Two of these carry the door of a benchtop vacuum chamber, 400 a year. Datum: the pin's axis, which is upright; "behind" is towards the machine.

The door's arm is 18 high and turns on a 6 mm pin, between two bought flanged bushes (8 outside, 8 long, flange 12 x 1). The arm floats on its pin, and its rounded end can reach 8.55 behind the axis. The door swings 180°.

The fork sits in a notch of a mounting bar: 42.2 high and 14 deep sideways, in a bar whose front is 9.25 behind the axis and which is 15 thick. Two M5 screws pass sideways through fork and bar, 11 above and below the middle, 15.75 behind the axis. Their heads must not stick out.

Worst load: 129 N sideways or forwards, and 80 N down. Users see and touch it.

The loads are small: 129 N over two bushes is about 65 N on 6 x 8 mm, or 1.3 MPa. What counts is that both bushes line up, so the fork is milled from one piece of 6061-T6 and both 8 mm seats are reamed in one pass.

It is 14 wide and 42 high, to fit the notch, and its foot fills the bar's 15 mm thickness. The gap is 20.3: the 18 mm arm, two 1 mm flanges and 0.3 of play. That leaves lugs of 10.85, more than the bushes' length. The gap's floor is 9.25 behind the pin, flush with the bar's front, so the arm's end clears it by 0.7 at worst. The front is rounded to R7 about the pin.

Counterbores of 10 x 5.5 sink the M5 heads. The fork is tumbled to take off sharp edges, then anodised black.

The part in FreeCAD (millimetres):

```python
"""Hinge fork. About the pin, which turns in a bush in each lug."""

import FreeCAD as App
import Part
from FreeCAD import Vector

FLANGE_T = 15
DOOR_T = 15
GASKET_CORD = 8
DOVETAIL_DEEP = 6
HINGE_FLOAT, HINGE_SPARE = GASKET_CORD - DOVETAIL_DEEP - 0.2, 0.3
PIN_AHEAD = (HINGE_FLOAT - HINGE_SPARE) / 2  # of the door's middle plane, under vacuum
BAR_T = 15
BAR_SUNK = 1
FORK_W, FORK_H, FORK_SCREW_Z, FORK_FLOOR = 14, 42, 11, PIN_AHEAD + DOOR_T / 2 + BAR_SUNK
FORK_COUNTERBORE = (10, 5.5)
ARM_H = 18
BUSH_D = 8
BUSH_FLANGE = 1
FORK_GAP = ARM_H + 2 * BUSH_FLANGE + 0.3
CLEAR = {3: 3.4, 4: 4.5, 5: 5.5, 6: 6.6}


def bore(shape, places, d, depth):
    """Flat-bottomed holes, each towards +x from its place."""
    return shape.cut([Part.makeCylinder(d / 2, depth, p, Vector(1, 0, 0)) for p in places])


FORK_HOLES = [Vector(-FORK_W / 2, PIN_AHEAD + (DOOR_T + FLANGE_T) / 2, z) for z in (-FORK_SCREW_Z, FORK_SCREW_Z)]

half, gap = FORK_W / 2, FORK_GAP / 2
back = FORK_FLOOR + BAR_T
bottom = -FORK_H / 2

nose = Part.Arc(Vector(-half, 0, bottom), Vector(0, -half, bottom), Vector(half, 0, bottom)).toShape()
sides = Part.makePolygon([
    Vector(half, 0, bottom),
    Vector(half, back, bottom),
    Vector(-half, back, bottom),
    Vector(-half, 0, bottom),
])
part = Part.Face(Part.Wire([nose] + sides.Edges)).extrude(Vector(0, 0, FORK_H))

part = part.cut(Part.makeBox(2 * FORK_W, FORK_W + FORK_FLOOR, FORK_GAP, Vector(-FORK_W, -FORK_W, -gap)))
part = part.cut(Part.makeCylinder(BUSH_D / 2, FORK_H, Vector(0, 0, bottom)))  # H7
part = bore(part, FORK_HOLES, CLEAR[5], FORK_W)
part = bore(part, FORK_HOLES, *FORK_COUNTERBORE)

result = part.removeSplitter()
Part.show(result)
```
